This is the back half of a toy robot's right hand. The hand turns at the wrist and carries a row of three fingers and a thumb, which are separate pieces.

Measure from the elbow's centre: o outward from the robot, y up along the forearm, z forward from the hand's seam (mm).

- Wrist: the forearm has a 10.5 bore from y = -33.3 to -29.9, with a rubber ring of 8 bore and 1.5 cord. The forearm's end face is at y = -33.3.
- Finger root: a T at o = 4.8, with a neck 4 wide and a head 6 wide. The head lies from y = -48.25 to -46.2, and the root spans z = ±7.3. The fingers themselves span z = ±8.2 and start at y = -50.2.
- Thumb root: the same T at o = -8.3, but only from z = 1.9 to 6.7. It must not slip backwards.
- The front half offers a 4.8 boss with a 1.8 bore at (-1, -40.8).
- A child pulls the fingertips, at y = -67, with 20 N.

Yearly need: 100,000.

The two halves must close round loose fingers and form a wrist that turns in the forearm. The rear half is injection-moulded ABS with a 1.8 mm wall, pulled straight back from the seam.

Half the wrist journal is moulded on top, with a ring groove and a flange above the forearm's bore. Once the hand is closed and trapped there, it can't pull out. The groove is the weakest section: 8 mm outside and 4.6 mm inside. 20 N at the fingertips, 35.4 mm away, gives 708 / 44.8 = 16 MPa where the closed neck bends as one tube, as it does in a sideways pull. In a pull forward or back the unbonded halves slide on each other and bend singly: 708 / 18.1 = 39 MPa, about where ABS yields. So the neck's seam must be solvent-cemented when the hand is closed, which brings this back to 16 MPa.

The hand's floor has a T-slot 0.1 mm larger a side than the finger root, with 0.2 mm of room at its end. The thumb's root lies wholly in the front half, so here a tongue 3.8 mm wide reaches 1.8 mm past the seam and closes its slot.

One 2.3 mm screw joins the halves. Its well has a 1.8 mm floor and a collar that finds the front half's boss.

The model, in FreeCAD:

```python
"""Right hand rear.

The left hand's piece is drawn with X outward and mirrored at the end, so in the result X points toward the robot: o = -X. Y and Z are the brief's y and z.
"""

import FreeCAD as App
import Part
from FreeCAD import Vector
import math

LIMB_WALL = 1.8
SHELL_DRAFT, RIB_DRAFT = 2.0, 0.6
PLAY = 0.2
BOSS_D, CLEAR_D, WELL_D, WELL_BORE, WELL_FLOOR, SPIGOT = 4.8, 2.6, 7.6, 5.0, 1.8, 1.2
GROOVE_W = 2.0
# A row is (station, rim from, rim to, depth below the seam, fullness at each rim, place of the crown).
HAND_ROWS = ((-52, -13.4, 13.4, 14, 3, 3, 0.5), (-43, -14.8, 14.8, 15.2, 3, 3, 0.5), (-24, -15.8, 15.8, 16, 3, 3, 0.5))
# An end is (length over which it closes, fullness, corner radius at each rim).
HAND_START, HAND_END, HAND_STEP = (6.5, 2.3, 5.5, 5.5), (5, 2, 4, 4), 2.5
CUFF_BOTTOM = -33.3
WRIST_SEAT, WRIST_JOURNAL, WRIST_RING = (CUFF_BOTTOM, -29.9), 5.05, 8
HAND_TOP, HAND_FLOOR, HAND_SCREW = -33.6, -48.4, (-1, -40.8)
FINGER = (4.8, -52.6, 5.8)  # first knuckle: x, y, diameter
FINGER_PITCH = 5.3
THUMB, THUMB_Z = (-8.3, -52.6, 6), 4.3
ROOT_NECK, ROOT_HEAD, ROOT_HEAD_T, ROOT_SHOULDER, THUMB_ROOT = 4, 6, 2.2, -50.2, 2.4


def sin(degrees):
    return math.sin(math.radians(degrees))


def cos(degrees):
    return math.cos(math.radians(degrees))


def tan(degrees):
    return math.tan(math.radians(degrees))


def row_at(rows, station):
    """The row at a station, on curves that pass through the given rows and never overshoot them."""
    k = min(max(sum(r[0] <= station for r in rows) - 1, 0), len(rows) - 2)
    span = rows[k + 1][0] - rows[k][0]
    t = min(max((station - rows[k][0]) / span, 0), 1)

    def rate(i, j):
        i = min(max(i, 0), len(rows) - 2)
        return (rows[i + 1][j] - rows[i][j]) / (rows[i + 1][0] - rows[i][0])

    def slope(i, j):
        a, b = rate(i - 1, j), rate(i, j)
        return 2 * a * b / (a + b) * span if a * b > 0 else 0

    return [(1 - t) ** 2 * ((1 + 2 * t) * rows[k][j] + t * slope(k, j))
            + t * t * ((3 - 2 * t) * rows[k + 1][j] + (t - 1) * slope(k + 1, j)) for j in range(1, 7)]


def hull(inset=0.0, seam=0.0):
    """The half of the hand below its seam, smaller all round by inset, and reaching past the seam by seam."""
    first, last, under = HAND_ROWS[0][0] + inset, HAND_ROWS[-1][0] - inset, 2.0

    def profile(station):
        near = [(row_at(HAND_ROWS, station + inset * sin(a)), inset * cos(a)) for a in range(-60, 61, 15)]
        low, high = max(r[0] + d for r, d in near), min(r[1] - d for r, d in near)
        height = min(r[2] - d for r, d in near) + under
        for gap, (length, full, *corners) in ((station - first, HAND_START), (last - station, HAND_END)):
            height *= (1 - max(1 - max(gap, 0) / (length - inset), 0) ** full) ** (1 / full)
            cut = [r - math.sqrt(max(r * r - max(r - gap, 0) ** 2, 0)) for r in (max(c - inset, 1) for c in corners)]
            low, high = low + cut[0], high - cut[1]
        return station, low, high, max(height, 0.3)

    def section(station, low, high, height):
        *fullness, crown = row_at(HAND_ROWS, station)[3:]
        crown = low + crown * (high - low)
        points = []
        for rim, full, turns in zip((low, high), fullness, (range(6), range(6, -1, -1))):
            k = (8 * 0.5 ** (1 / full) - 4) / 3
            for t in (i / 6 for i in turns):
                out, up = ((1 - u) ** 3 + 3 * u * (1 - u) ** 2 + 3 * k * u * u * (1 - u) for u in (t, 1 - t))
                z = height * up - under
                lean = tan(SHELL_DRAFT) * z
                a = crown + (rim - crown - math.copysign(lean, rim - crown)) * out
                s = station - lean * (2 * station - first - last) / (last - first)
                points.append(Vector(a, s, -z))
        curve = Part.BSplineCurve()
        curve.interpolate(Points=points, Parameters=[float(i) for i in range(13)])
        return Part.Wire([curve.toShape()])

    eased = [(1 - cos(180 * (1 - cos(180 * k / 240)) / 2)) / 2 for k in range(241)]
    fine = [profile(first + (last - first) * t) for t in eased]
    run = [0]
    for a, b in zip(fine, fine[1:]):
        run.append(run[-1] + math.hypot(b[0] - a[0], max(abs(v - u) for u, v in zip(a[1:], b[1:]))))
    count = round(run[-1] / HAND_STEP)
    sections = []
    for reach in (run[-1] * k / count for k in range(count + 1)):
        i = min(sum(r <= reach for r in run) - 1, len(run) - 2)
        t = (reach - run[i]) / (run[i + 1] - run[i])
        sections.append(section(*(u + (v - u) * t for u, v in zip(fine[i], fine[i + 1]))))
    skin = Part.makeLoft(sections, False, False, False, 8).Faces[0]
    # the skin divides a block that ends at the seam; the hand is the smaller piece
    stock = Part.makeBox(80, 80, 40, Vector(-40, -80, seam - 40))
    pieces, _ = stock.generalFuse([skin])
    return min(pieces.Solids, key=lambda solid: solid.Volume)


def outline(corners, grow=0.0, z=0.0):
    """A closed wire through counterclockwise corners (x, y), larger all round by grow."""
    points = [Vector(x, y, z) for x, y in corners]
    moved = []
    for before, here, after in zip(points[-1:] + points[:-1], points, points[1:] + points[:1]):
        come, go = (here - before).normalize(), (after - here).normalize()
        moved.append(here + (come + go).cross(Vector(0, 0, 1)) * (grow / (1 + come.dot(go))))
    return Part.makePolygon(moved + moved[:1])


def prism(corners, tip, root, draft=RIB_DRAFT, at=None):
    """An outline drawn along Z. It has its size at the level at (else at its tip), and widens toward its root."""
    slope, at = tan(draft) * math.copysign(1, root - tip), tip if at is None else at
    return Part.makeLoft([outline(corners, slope * (z - at), z) for z in (tip, root)], True, True)


def post(place, d, tip, root):
    """A round boss or core pin along Z: d across at its tip, wider toward its root."""
    length = abs(root - tip)
    return Part.makeCone(d / 2, d / 2 + length * tan(RIB_DRAFT), length, Vector(*place, tip), Vector(0, 0, root - tip))


def rect(x0, x1, y0, y1):
    return [(x0, y0), (x1, y0), (x1, y1), (x0, y1)]


def turned(profile, base, axis, angle=360):
    """A profile of (radius, height) turned about an axis, starting from X."""
    points = [base + Vector(r, 0, 0) + axis * h for r, h in profile]
    return Part.Face(Part.makePolygon(points + points[:1])).revolve(base, axis, angle)


def ring_groove(middle, bore, journal):
    """The corners of a friction ring's groove in a journal's profile."""
    half = GROOVE_W / 2
    return [(journal, middle - half - 0.05), (bore / 2, middle - half), (bore / 2, middle + half), (journal, middle + half + 0.05)]


def digit_root(x, grow=0.0):
    """The T by which fingers or thumb hang in the floor of the hand."""
    neck, head = ROOT_NECK / 2 + grow, ROOT_HEAD / 2 + grow
    half = [(neck, FINGER[1]), (neck, HAND_FLOOR + 0.15 - grow), (head, HAND_FLOOR + 0.15 - grow), (head, HAND_FLOOR + ROOT_HEAD_T + grow)]
    return [(x + u, v) for u, v in half] + [(x - u, v) for u, v in reversed(half)]


FINGERS_HALF = FINGER_PITCH + FINGER[2] / 2


def finger_pocket():
    x, _, d = FINGER
    reach = FINGERS_HALF + 0.4
    pocket = prism(rect(x - d / 2 - 0.6, x + d / 2 + 0.6, -58, ROOT_SHOULDER + 0.1), -reach, 1)
    return pocket.fuse(prism(digit_root(x, 0.1), -(reach - 1.1), 1))


def wrist_bore():
    profile = [(0, HAND_TOP - 3), (2.3, HAND_TOP - 3), (2.3, WRIST_SEAT[1] + 4), (0, WRIST_SEAT[1] + 4)]
    return turned(profile, Vector(0, 0, 0), Vector(0, 1, 0), 180)


def screw_way():
    """The boss's socket and the screw's way through the floor of the well."""
    radius = BOSS_D / 2 + 0.12
    profile = [(0, SPIGOT + 0.1), (radius + 0.4, SPIGOT + 0.1), (radius, SPIGOT - 0.3), (radius, 0), (CLEAR_D / 2, 0), (CLEAR_D / 2, -WELL_FLOOR - 0.2), (0, -WELL_FLOOR - 0.2)]
    return turned(profile, Vector(*HAND_SCREW, 0), Vector(0, 0, 1))


def make_left_hand_rear():
    low, high = WRIST_SEAT
    flange = WRIST_JOURNAL + 2.5
    neck = [(0, HAND_TOP - 1), (WRIST_JOURNAL, HAND_TOP - 1), *ring_groove((low + high) / 2, WRIST_RING, WRIST_JOURNAL), (WRIST_JOURNAL, high + PLAY), (flange, high + 0.3), (flange, high + 1.7), (0, high + 2.1)]
    shell = hull().cut(prism(rect(-25, 25, HAND_TOP, 0), 1, -25, 1, at=0))
    shell = shell.fuse(turned(neck, Vector(0, 0, 0), Vector(0, 1, 0), 180))

    inside = hull(LIMB_WALL, 0.5)
    inside = inside.common(prism(rect(-25, 25, HAND_FLOOR, HAND_TOP - LIMB_WALL), -25, 1, at=0))
    inside = inside.fuse(wrist_bore())
    inside = inside.cut(post(HAND_SCREW, WELL_D, 1, -45))
    shell = shell.cut(inside)

    shell = shell.cut(post(HAND_SCREW, WELL_BORE, -WELL_FLOOR, -45))
    shell = shell.cut(finger_pocket())

    tongue = rect(THUMB[0] - ROOT_NECK / 2 + 0.1, THUMB[0] + ROOT_NECK / 2 - 0.1, ROOT_SHOULDER + 0.2, HAND_FLOOR - 0.15)  # it keeps the thumb in its slot
    spigot = post(HAND_SCREW, WELL_D - 0.5, SPIGOT, -0.5)  # the collar by which the well finds the upper half's boss
    shell = shell.fuse(spigot).fuse(prism(tongue, THUMB_Z - THUMB_ROOT - 0.1, -0.5))
    return shell.cut(screw_way()).removeSplitter()


part = make_left_hand_rear()

result = part.mirror(Vector(0, 0, 0), Vector(1, 0, 0))
Part.show(result)
```
